- Purpose: a blue mark round a small gripper, visible from all four sides, that tells its type.
- Datum: the housing's shoulder, Z 0. Its outline is 32 × 15.5 mm, with narrow faces crowned to a 60 mm radius.
- Inside: a neck set in by 1.05 mm all round. Each broad face of it has an open window 10 mm wide in the middle.
- Above: a cap with the same outline starts at Z 2.5 and stays on top of it.
- On the way down it must pass ridges on the neck's two ends, about 0.6 mm proud, between Z 3.3 and 5.4.
- No load in use; indoors, 5 to 60 °C, some grease.
- Fitted by hand, 10,000 a year.

The colour should not wear or chip, so I mould the band in blue polyamide instead of painting a stripe. PA6 is also tough enough to be sprung over the ridges, which stand about 0.5 mm past its inner face at each end.

It is a closed frame, 2.5 mm high, with its outside flush with housing and cap. The wall is 0.95 mm thick and leaves 0.1 mm round the neck.

In the middle of each long side the wall thickens inward by 0.3 mm over a width of 9.6 mm. These keys stand 0.2 mm into the neck's windows. They also give the tool its thickest spot, so I gate at one of them, on its inner face: the scar then lies in the neck's window, out of sight from all four sides. The band needs no catch of its own, because the cap holds it down.

The part in FreeCAD (millimetres):

```python
"""Band."""

from math import sqrt

import FreeCAD as App
import Part
from FreeCAD import Vector

LOOSE = 0.2  # beside moulded faces
BODY_W = 32
BODY_T = 15.5
SIDE_R, CORNER_R = 60, 0.4
BAND_H = 2.5
CAP_WALL = 0.8
NECK_INSET = CAP_WALL + 0.25
WINDOW_W = 10  # the neck is open where the bore would leave only a skin
BAND_WALL, BAND_KEY = NECK_INSET - 0.1, 0.3


def corner_x(inset=0):
    """Where a crowned narrow face meets a broad face."""
    return BODY_W / 2 - SIDE_R + sqrt((SIDE_R - inset) ** 2 - (BODY_T / 2 - inset) ** 2)


def prism(height, inset=0, corner=CORNER_R):
    """The body's section, inset all round and extruded from z = 0."""
    x, y, apex = corner_x(inset), BODY_T / 2 - inset, BODY_W / 2 - inset
    edges = []
    for s in (1, -1):
        edges.append(Part.Arc(Vector(s * x, -s * y, 0), Vector(s * apex, 0, 0), Vector(s * x, s * y, 0)).toShape())
        edges.append(Part.LineSegment(Vector(s * x, s * y, 0), Vector(-s * x, s * y, 0)).toShape())
    solid = Part.Face(Part.Wire(edges)).extrude(Vector(0, 0, height))
    upright = [e for e in solid.Edges if abs(e.CenterOfMass.z - height / 2) < 1e-3]
    return solid.makeFillet(corner, upright)


band = prism(BAND_H).cut(prism(BAND_H, BAND_WALL))

# Keys that enter the neck's windows
key_w = WINDOW_W - 2 * LOOSE
inner_y = BODY_T / 2 - BAND_WALL
keys = [
    Part.makeBox(key_w, BAND_KEY, BAND_H, Vector(-key_w / 2, y, 0))
    for y in (inner_y - BAND_KEY, -inner_y)
]
band = band.multiFuse(keys).removeSplitter()

result = band
Part.show(result)
```
